The carrying handle of a toy robot is a square arch of cross axles, and each top corner needs a piece that joins the upright to the grip. The two axles (4.7 mm over the tips, 1.8 mm arms) lie in one plane at right angles, each with two of its four arms in that plane, and each ends 4.4 mm short of the point where their axes cross. Round sleeves, 7.4 mm across, cover the axles from 12.1 mm on. A child lifts the 380 g toy by the grip, so a corner holds about 1.9 N, and small hands close round it. 100,000 corners a year.

Small hands want no edges, so the corner is a round tube of 7.4 mm, the same as the sleeves, bent through a quarter circle of 7 mm radius. The handle then reads as one continuous bar. Both ends stop 11.9 mm from the corner point, 0.2 mm from the sleeves.

Each end has a cross socket 8 mm deep. Its floor lies 3.9 mm from the corner, so the axle stops before it bottoms, and the two sockets stay about 2 mm apart inside the bend. A larger radius would look softer, but the straight sockets would then come closer to the outer wall.

A socket holds its axle by 0.04 mm on two tips; I expect 10 to 20 N to pull it off, against 1.9 N in lifting. The piece is moulded in ABS with a side core for each socket, and it fits left and right alike.

The model, in FreeCAD:

```python
"""Handle elbow. A quarter bend about the origin, with cross sockets toward -y and -x; the corner point, where the axles' axes cross, lies at x = y = 7."""

import math
import FreeCAD as App
import Part
from FreeCAD import Vector

M = 8  # one module of the grid
BEAM_W = 7.4
LEG_L = 11.9
HOLE = 4.9
PLAY, GRIP = 0.2, 0.04  # of what turns and of what is pushed together; for the cross grips, the moulds are matched to 0.01 a piece
AXLE_D = HOLE - PLAY
CROSS_D, CROSS_FREE, CROSS_ARM = AXLE_D - GRIP, AXLE_D + GRIP, 1.84  # a cross hole is oval, so that its wall springs: 10 to 20 N push an axle in
HANDLE_BEND = 7
ALONG_X, ALONG_Y = App.Rotation(Vector(0, 1, 0), 90), App.Rotation(Vector(1, 0, 0), -90)  # turn a piece's z that way


def cross_socket(grip_d=CROSS_D):
    """The section of a cross hole: it grips the axle along y, and is clear of it along x."""
    a = CROSS_ARM / 2
    free_r, grip_r = CROSS_FREE / 2, grip_d / 2
    x = math.sqrt(free_r**2 - a**2)
    y = math.sqrt(grip_r**2 - a**2)
    edges = [Part.Arc(Vector(x, -a, 0), Vector(free_r, 0, 0), Vector(x, a, 0)).toShape()]
    edges += Part.makePolygon([Vector(x, a, 0), Vector(a, a, 0), Vector(a, y, 0)]).Edges
    edges += [Part.Arc(Vector(a, y, 0), Vector(0, grip_r, 0), Vector(-a, y, 0)).toShape()]
    edges += Part.makePolygon([Vector(-a, y, 0), Vector(-a, a, 0), Vector(-x, a, 0)]).Edges
    edges += [Part.Arc(Vector(-x, a, 0), Vector(-free_r, 0, 0), Vector(-x, -a, 0)).toShape()]
    edges += Part.makePolygon([Vector(-x, -a, 0), Vector(-a, -a, 0), Vector(-a, -y, 0)]).Edges
    edges += [Part.Arc(Vector(-a, -y, 0), Vector(0, -grip_r, 0), Vector(a, -y, 0)).toShape()]
    edges += Part.makePolygon([Vector(a, -y, 0), Vector(a, -a, 0), Vector(x, -a, 0)]).Edges
    return Part.Face(Part.Wire(edges))


def cross_hole(length=M):
    """A cross hole along z: straight, as in both sockets here."""
    section = cross_socket().translated(Vector(0, 0, -length / 2))
    return section.extrude(Vector(0, 0, length))


bend, straight = HANDLE_BEND, LEG_L - HANDLE_BEND
origin, z_axis = Vector(0, 0, 0), Vector(0, 0, 1)

section = Part.Face(Part.Wire(Part.makeCircle(BEAM_W / 2, Vector(bend, 0, 0), Vector(0, -1, 0))))
piece = section.revolve(origin, z_axis, 90)
legs = [
    section.extrude(Vector(0, -straight, 0)),
    section.rotated(origin, z_axis, 90).extrude(Vector(-straight, 0, 0)),
]
piece = piece.multiFuse(legs).removeSplitter()

hole = cross_hole(M + 0.2)
for place in (
    App.Placement(Vector(bend, -1, 0), ALONG_Y),
    App.Placement(Vector(-1, bend, 0), ALONG_X),
):
    piece = piece.cut(hole.transformed(place.toMatrix()))

result = piece
Part.show(result)
```
